In a robot joint a solenoid drops a hardened 4 mm pin into the path of a turning star to lock the motor, and a catch at full speed hits the pin sideways with 1,350 N. This part holds the solenoid, whose nose is threaded M8 × 0.75 and 5 mm long, and supports the pin; it mounts in an 11 mm hole in a 5 mm aluminium plate. Taking the plate's underside as zero, the 2 mm thick star turns with its upper face 6.3 mm below, the retracted pin ends 4.4 mm below and drops by 4 mm, and at the pin's radius of 35 mm there is room between a code disc 54 mm across and a bore of 85 mm. The yearly need is 4,500.

Held only by the solenoid's nose, the pin would be struck 7.3 mm below its support: 1,350 × 7.3 / 6.28 = 1,570 MPa, and it would bend or snap. So the guide reaches down to 0.8 mm above the star. The lever shrinks to 1.8 mm and the stress to 390 MPa.

The guide is turned complete from 42CrMo4 bar. The blow bends its own neck, 11 mm outside and 8 mm inside, with about 100 MPa, which this steel bears easily. A neck 0.04 mm over size presses into the plate. Below it a 14 mm collar seats against the underside and spreads the tipping load into the aluminium. The collar clears the code disc by 1 mm and the outer bore by 0.5 mm.

The lower bore is 4.1 mm, so the pin drops freely, and the retracted pin still stands 1.1 mm short of its mouth. The thread above takes the solenoid's nose and has a tap run-out below it. The top ends 0.2 mm under the plate's face, so the solenoid's shoulder lands on the plate.

The model, in CadQuery:

```python
"""Brake guide. Holds a large joint's solenoid, and bears its pin close over the star: a blow of 1350 N bends the pin to 390 MPa and goes into the cooling plate."""

import cadquery as cq

STAR_T = 2
CIRCLIP_T = 1.5  # DIN 471
LEDGE = 20
PLATE_T = 5
SOLENOID_NOSE = 8
SOLENOID_PITCH, SOLENOID_DRILL = 0.75, 7.3
THRUST_T = 1
GUIDE_SEAT, GUIDE_GRIP, GUIDE_COLLAR, GUIDE_BORE, GUIDE_GAP = 11, 0.04, 14, 4.1, 0.8  # the large brake pin's guide ends so far over the star
DISC_T = 2
DISC_Z = LEDGE - 0.8 - DISC_T
CLIP_Z = DISC_Z - 1 - CIRCLIP_T
STAR_Z = CLIP_Z - THRUST_T - STAR_T

GUIDE_END, GUIDE_TOP = STAR_Z + STAR_T + GUIDE_GAP - LEDGE, PLATE_T - 0.2
GUIDE_THREAD, GUIDE_FLOOR = -1.5 * SOLENOID_PITCH, -3.2 * SOLENOID_PITCH

result = (
    cq.Workplane("XY")
    .circle(GUIDE_COLLAR / 2)
    .extrude(GUIDE_END)
    .faces(">Z")
    .workplane()
    .circle((GUIDE_SEAT + GUIDE_GRIP) / 2)
    .extrude(GUIDE_TOP)
    .faces(">Z")
    .edges()
    .chamfer(0.4)
    .faces(">Z")
    .workplane()
    .hole(GUIDE_BORE)
    .faces(">Z")
    .workplane()
    .hole(SOLENOID_DRILL, GUIDE_TOP - GUIDE_FLOOR)
    .faces(">Z")
    .workplane()
    .hole(SOLENOID_NOSE, GUIDE_TOP - GUIDE_THREAD)
)
```
